This sheet separates a robot's running gear from its electrics. Coordinates are from the robot's centre at ground level. It rests at z 213 on side walls at x ±262 and end walls at y ±345, whose top flanges reach in to y ±307. M8 bolts clamp the upper frame through it at x ±222 and ±254, y ±322.

The covers' inner faces lie at x ±313.5 and y ±428.5. They need M4 threads at z 202: at x ±200 on both ends, and at y ±340 and ±360 on both sides; the front also has x ±200, z 178. Two 5 kg side panels hang on headed pins, 6 mm with 9 mm heads, at y ±200, z 185.

On top come a 21 kg battery's tray (M5 at x -195 and 293, y 90 and 210) and a controller (M5 at x ±103, y -245 and -155). Moving motor cables rise around y -65, within x ±120. Scanners slide out at two opposite corners, outside x 212. The sheet also takes M4 screws for two cable ducts (x ±235, y -40 and 260), two strain reliefs (x ±55 and ±95, y -121) and the side panels' bonding leads (x 285, y -180 and x -285, y 180), M3 screws for the battery's connector (x 168, y -71 and -90), and 36 mm cable holes at x 175, y -265 and x -175, y 265. We need 100 a year.

The floor does two jobs: it is a shelf, and its edges hold the covers. A shallow tray turned upside down does both, in 3.04 mm S235, laser-cut and bent.

All four edges are folded down to z 168, against the covers' inner faces. The end flanges stop at x ±210 and the side flanges at y ±372, so the corners stay open and a scanner can slide out. Slots of 9.5 x 16 in the side flanges let the pins' 9 mm heads in, and the panels then drop until the heads catch behind the flange.

The sheet is thinner than its M4 and M5 screws, so those get clinch nuts. The frame's bolts pass through 12 mm holes, because two welded frames never match exactly. The bolts clamp straight through to the walls, so the sheet isn't bent by the frame's load. The battery tray's screws stand within 70 mm of the side walls, which keeps the bending low.

A hatch of 260 x 90 with rounded corners gives the motor cables room to move.

The model, in CadQuery:

```python
"""Floor."""

import cadquery as cq

SKIN = 1.52
PLATE = 3.04
BEND_R = 3.2  # inside radius
CLINCH = {4: 5.4, 5: 6.4}  # holes for clinch nuts, which stand wherever a sheet is thinner than its screw
HALF_W = 315
BATTERY_Y = 150
CRADLE_LEGS = (-182, 280)
CRADLE_SCREW = (13, 60)
FLOOR_Z, FLOOR_LOW, FLOOR_FRONT_X, FLOOR_SIDE_Y = 213, 168, 210, 372  # a scanner slides out past its flanges
FLOOR_TOP = FLOOR_Z + PLATE
WAY_X = 175
WAY_Y = 265
WAY_D = 36
HATCH_W, HATCH_L, HATCH_R, HATCH_Y = 260, 90, 15, -65  # where the motor cables rise
RELIEF_X = 75
RELIEF_Y = -121
RELIEF_HOLES = 40
BODY_Y = 430
PANEL_Y = 350
COVER_SCREW_X, COVER_SCREW_Z, BAND_SCREW_Z, SEAM_SCREW = 200, 202, 178, 10
FLOOR_BOND_AT = (285, -180)
HOOK_Y = 200
HOOK_Z = 185
HOOK_D = 6
HOOK_SLOT = (9.5, 16)
INNER_X = HALF_W - SKIN
FOOT_BOLT_X = (222, 254)
FOOT_BOLT_Y = 322
FOOT_HOLE = 12
CONTROLLER_Y = -200
CONTROLLER_W = 190
CONTROLLER_L = 120
PLUG_AT = (168, -55)
DUCT_X = 235
DUCT_Y = (-70, 290)
SIDES = (1, -1)

FOOT_BOLTS = [(i * x, j * FOOT_BOLT_Y) for i in SIDES for j in SIDES for x in FOOT_BOLT_X]
BAND_SCREWS = [(s * COVER_SCREW_X, BAND_SCREW_Z) for s in SIDES]
LEDGE_SCREWS = [(s * COVER_SCREW_X, COVER_SCREW_Z) for s in SIDES]
PANEL_SCREWS = [(s * (PANEL_Y + j * SEAM_SCREW), COVER_SCREW_Z) for s in SIDES for j in SIDES]
HOOKS = [(s * HOOK_Y, HOOK_Z + (HOOK_SLOT[1] - HOOK_D) / 2) for s in SIDES]
BOND_SCREWS = [(s * FLOOR_BOND_AT[0], s * FLOOR_BOND_AT[1]) for s in SIDES]
CONTROLLER_SCREWS = [(i * (CONTROLLER_W + 16) / 2, CONTROLLER_Y + j * (CONTROLLER_L - 30) / 2) for i in SIDES for j in SIDES]
CRADLE_SCREWS = [(x - s * CRADLE_SCREW[0], BATTERY_Y + j * CRADLE_SCREW[1]) for x, s in zip(CRADLE_LEGS, SIDES) for j in SIDES]
PLUG_SCREWS = [(PLUG_AT[0], PLUG_AT[1] + y) for y in (-16, -35)]
DUCT_SCREWS = [(s * DUCT_X, y) for s in SIDES for y in (DUCT_Y[0] + 30, DUCT_Y[1] - 30)]
RELIEF_SCREWS = [(i * RELIEF_X + j * RELIEF_HOLES / 2, RELIEF_Y) for i in SIDES for j in SIDES]
FLOOR_WAYS = [(s * WAY_X, -s * WAY_Y) for s in SIDES]


def block(plane, along, half, top, reach, r):
    """A block with its two long upper edges rounded."""
    return (
        cq.Workplane(plane)
        .moveTo(0, (FLOOR_LOW + top) / 2)
        .rect(2 * half, top - FLOOR_LOW)
        .extrude(reach, both=True)
        .edges(f"|{along} and >Z")
        .fillet(r)
    )


def channel(plane, along, half, reach):
    """A sheet bent down into a flange at both sides."""
    outer = block(plane, along, half, FLOOR_TOP, reach, BEND_R + PLATE)
    return outer.cut(block(plane, along, half - PLATE, FLOOR_Z, reach, BEND_R))


x, y = INNER_X, BODY_Y - SKIN
flat_x, flat_y = x - PLATE - BEND_R - 1, y - PLATE - BEND_R - 1

floor = (
    cq.Workplane("XY", origin=(0, 0, FLOOR_TOP))
    .tag("top")
    .rect(2 * flat_x, 2 * flat_y)
    .extrude(-PLATE)
    .edges("|Z")
    .chamfer(32)
    .union(channel("XZ", "Y", x, FLOOR_SIDE_Y))
    .union(channel("YZ", "X", y, FLOOR_FRONT_X))
)

hatch = (
    cq.Workplane("XY", origin=(0, HATCH_Y, FLOOR_Z))
    .rect(HATCH_W, HATCH_L)
    .extrude(PLATE)
    .edges("|Z")
    .fillet(HATCH_R)
)
hook_slots = cq.Workplane("YZ").pushPoints(HOOKS).slot2D(HOOK_SLOT[1], HOOK_SLOT[0], 90).extrude(HALF_W, both=True)
floor = floor.cut(hatch).cut(hook_slots)

for d, places in (
    (WAY_D, FLOOR_WAYS),
    (FOOT_HOLE, FOOT_BOLTS),
    (3, PLUG_SCREWS),  # tapped
    (CLINCH[4], DUCT_SCREWS + BOND_SCREWS + RELIEF_SCREWS),
    (CLINCH[5], CONTROLLER_SCREWS + CRADLE_SCREWS),
):
    floor = floor.workplaneFromTagged("top").pushPoints(places).hole(d)

# clinch nuts in the flanges; the band is screwed to the front one only
side_nuts = cq.Workplane("YZ").pushPoints(PANEL_SCREWS).circle(CLINCH[4] / 2).extrude(HALF_W, both=True)
end_nuts = cq.Workplane("XZ").pushPoints(LEDGE_SCREWS).circle(CLINCH[4] / 2).extrude(BODY_Y, both=True)
band_nuts = cq.Workplane("XZ").pushPoints(BAND_SCREWS).circle(CLINCH[4] / 2).extrude(BODY_Y)
floor = floor.cut(side_nuts).cut(end_nuts).cut(band_nuts)

result = floor
```
